- Shows the ratio, class, load and voltage of a current transformer, readable from the front of the panel after mounting.
- Its place is a flat on the housing's plastic top, 13 mm wide between two grooves and 30 mm long between the seam and a rounded edge.
- A sealing cover may later slide along the grooves, so nothing may reach into them.
- It has to last as long as the unit, in indoor air up to 50 °C, and be touched by fitters' hands without lifting.
- One for each unit: 30,000 a year.

Ratings that must stay readable for the unit's life need a film that doesn't tear or swell, so I use self-adhesive polyester, 0.2 mm thick. Moulding the text into the housing would tie the tool to a single rating.

The label is 27 x 12 mm. On the 13 x 30 mm flat this leaves about 0.5 mm to each groove and 1.5 mm at each end. It can be stuck on by hand a little out of place without reaching into a groove or over the seam.

The corners are rounded to 1 mm, because a sharp corner is where a label starts to lift. A steel-rule die cuts the outline in one stroke.

The part in FreeCAD (millimetres):

```python
"""Label."""

import FreeCAD as App
import Part
from FreeCAD import Vector

LABEL_L, LABEL_W, LABEL_T, LABEL_R = 27, 12, 0.2, 1

label = Part.makeBox(LABEL_W, LABEL_L, LABEL_T, Vector(-LABEL_W / 2, -LABEL_L / 2, 0))
corners = [e for e in label.Edges if e.BoundBox.ZLength > LABEL_T / 2]
label = label.makeFillet(LABEL_R, corners)

result = label
Part.show(result)
```
